- Guides the tail of a sliding pull rod in a hand rivet tool and closes the rear of the head.
- Datum: the rod's axis, at the rod's cross pin in the locked position.
- Rod tail: 9.4 mm diameter. It slides 6.6 mm forward and 0.3 mm back, and presses upward with up to 1.7 kN.
- Ahead of the tail, the rod's collar ends 4.5 mm behind the datum. It is 12.4 mm wide and reaches 5 mm above the axis. Lever ears, 17 mm across outside, turn beside it with a 4.6 mm radius about a point 5 mm below the axis.
- The piece sits between cast walls 19.8 mm apart at the front screws, opening rearward by 1.5° a side. The roof there is 10.9 mm above the axis and rises rearward by 1.5°. The pocket's front shoulder is 2.5 mm ahead of the datum. The head's rear face crosses the axis 8.6 mm behind the datum, its top leaning forward by 20.5°.
- Two M3 screws enter from each side: 1.5 mm behind and 8 mm above the datum, and 8 mm behind and 9 mm below.
- The opened lever comes up to a line from 11 mm behind and 16.5 mm below to 16 mm behind and 11 mm below.
- Greased, outdoors; 20,000 a year.

This shape has to fill a tapering pocket, arch over a moving collar and hold a bore. A zinc die casting does all three with little machining: the bore is reamed and the screw holes tapped.

The bore is 9.5 mm, 0.1 mm over the rod, and 8.1 mm long. At 1.7 kN the pressure is 1,700 / (9.4 × 8.1) = 22 MPa, low enough for zinc under grease. A round boss carries the bore out to the rear.

The sides follow the walls' 1.5° with 0.2 mm of play, which also serves as draft. In front, the lower part stops short of the lever's ears. The upper part runs forward as an arch over the collar, with 0.5 mm of clearance, and carries the front screws. A bevel below the rear screws gives the opened lever more room.

The part in FreeCAD (millimetres):

```python
"""Rear guide. X runs back along the rod's axis and Z up; the brief's datum is at x = 40."""

from math import radians, sqrt, tan
import FreeCAD as App
import Part
from FreeCAD import Vector


def slope(angle):
    return tan(radians(angle))


ROD_PIN = (40, -5)
ROD_END = 61.5
COLLAR_D = 21
COLLAR_TOP = 5
COLLAR_WIDTH = 12.4
HEAD_TOP = 14
HEAD_RAKE = 20.5
DRAFT = 1.5
HEAD_CORNER = (43.4, HEAD_TOP)
ROOM_X = 19
ROOM_HALF = 9.3
GUIDE_SEAT = 37.5
SEAT_TOP = 10.8
GUIDE_SCREWS = ((41.5, 8), (48, -9))
SCREW_D = 3
GUIDE_BOSS, GUIDE_END, GUIDE_BORE = 17.5, 53.5, 9.5
GUIDE_FRONT, GUIDE_FOOT, GUIDE_PLAY, GUIDE_SUNK, GUIDE_CLEAR = 45.4, -12.2, 0.2, 0.5, 0.5
GUIDE_BEVEL, BEVEL_WALL = -50, 1.5  # a bevel behind the lower screws clears the open lever
EAR_R = 4.6


def polygon_face(points):
    return Part.Face(Part.makePolygon(points + [points[0]]))


def spun(profile):
    """A turned shape about X from (x, diameter) pairs, inside then outside."""
    face = polygon_face([Vector(x, d / 2, 0) for x, d in profile])
    return face.revolve(Vector(0, 0, 0), Vector(1, 0, 0), 360)


def room_half(x):
    return ROOM_HALF + (x - ROOM_X) * slope(DRAFT)


def room_section(x, top, radius, play=0):
    height = 50
    z = top + (x - GUIDE_SEAT) * slope(DRAFT) - play
    half = room_half(x) - play
    inner = half - radius
    shoulder = z - radius
    diagonal = radius / sqrt(2)

    foot_left = Vector(x, -half, z - height)
    foot_right = Vector(x, half, z - height)
    right = Vector(x, half, shoulder)
    top_right = Vector(x, inner, z)
    top_left = Vector(x, -inner, z)
    left = Vector(x, -half, shoulder)
    curves = [
        Part.LineSegment(foot_left, foot_right),
        Part.LineSegment(foot_right, right),
        Part.Arc(right, Vector(x, inner + diagonal, shoulder + diagonal), top_right),
        Part.LineSegment(top_right, top_left),
        Part.Arc(top_left, Vector(x, -inner - diagonal, shoulder + diagonal), left),
        Part.LineSegment(left, foot_left),
    ]
    return Part.Wire([curve.toShape() for curve in curves])


def beyond(point, angle, offset):
    """Everything past a plane square to the side view, facing along the angle."""
    block = Part.makeBox(100, 100, 100, Vector(offset, -50, -50))
    block.Placement = App.Placement(
        Vector(point[0], 0, point[1]), App.Rotation(Vector(0, -1, 0), angle)
    )
    return block


def nearest_edge(shape, point):
    return min(shape.Edges, key=lambda edge: edge.CenterOfMass.distanceToPoint(point))


def collar_room():
    """The collar's room, widening to the front, with rounded upper corners."""
    radius = 1
    flare = (GUIDE_FRONT - GUIDE_SEAT) * slope(DRAFT)
    y = COLLAR_WIDTH / 2 + GUIDE_CLEAR - radius
    z = COLLAR_TOP + GUIDE_CLEAR - radius
    foot = COLLAR_TOP + GUIDE_CLEAR - COLLAR_D

    lower = polygon_face([
        Vector(GUIDE_SEAT, -y - radius - flare, foot),
        Vector(GUIDE_FRONT, -y - radius, foot),
        Vector(GUIDE_FRONT, y + radius, foot),
        Vector(GUIDE_SEAT, y + radius + flare, foot),
    ]).extrude(Vector(0, 0, z - foot))
    rim = polygon_face([
        Vector(GUIDE_SEAT, y, z),
        Vector(GUIDE_FRONT, y, z),
        Vector(GUIDE_FRONT, y, z + radius),
        Vector(GUIDE_SEAT, y, z + radius + flare),
    ])
    upper = rim.extrude(Vector(0, -2 * y, 0))
    corner = rim.revolve(Vector(0, y, z), Vector(-1, 0, 0), 90)
    opposite = corner.mirror(Vector(0, 0, 0), Vector(0, 1, 0))
    room = lower.multiFuse([upper, corner, opposite]).removeSplitter()

    edges = [
        edge for edge in room.Edges
        if edge.CenterOfMass.x > GUIDE_FRONT - 0.01 and edge.CenterOfMass.z > foot + 0.01
    ]
    return room.makeFillet(0.5, edges)


def guide_blank():
    guide = Part.makeLoft(
        [room_section(x, SEAT_TOP, 1.5, GUIDE_PLAY) for x in (GUIDE_SEAT + 0.8, GUIDE_END + 2)],
        True,
        True,
    )

    ears = ROD_PIN[1] + EAR_R + GUIDE_CLEAR
    side = polygon_face([
        Vector(x, -15, z)
        for x, z in (
            (GUIDE_SEAT, 15),
            (GUIDE_SEAT, ears + 0.4),
            (GUIDE_FRONT, ears),
            (GUIDE_FRONT, GUIDE_FOOT + 0.3),
            (GUIDE_END + 3, GUIDE_FOOT),
            (GUIDE_END + 3, 15),
        )
    ]).extrude(Vector(0, 30, 0))
    side = side.makeFillet(EAR_R, [nearest_edge(side, Vector(GUIDE_FRONT, 0, ears))])
    side = side.makeFillet(1, [nearest_edge(side, Vector(GUIDE_FRONT, 0, GUIDE_FOOT + 0.3))])

    # for the rod's collar
    room = collar_room()

    behind = beyond(HEAD_CORNER, HEAD_RAKE, -GUIDE_SUNK)
    bevel = beyond(GUIDE_SCREWS[1], GUIDE_BEVEL, SCREW_D / 2 + BEVEL_WALL)
    boss = spun([
        (GUIDE_SEAT, 0),
        (GUIDE_END, 0),
        (GUIDE_END, GUIDE_BOSS - 4),
        (GUIDE_END - 1.8, GUIDE_BOSS - 0.3),
        (GUIDE_SEAT, GUIDE_BOSS + 0.4),
    ])
    return guide.common(side).cut(room).cut(behind).cut(bevel).fuse(boss.common(behind))


bore = Part.makeCylinder(
    GUIDE_BORE / 2, ROD_END - GUIDE_SEAT, Vector(GUIDE_SEAT, 0, 0), Vector(1, 0, 0)
)
screws = [
    Part.makeCylinder(SCREW_D / 2, 40, Vector(x, -20, z), Vector(0, 1, 0))
    for x, z in GUIDE_SCREWS
]

result = guide_blank().cut(bore)
for screw in screws:
    result = result.cut(screw)
result = result.removeSplitter()
Part.show(result)
```
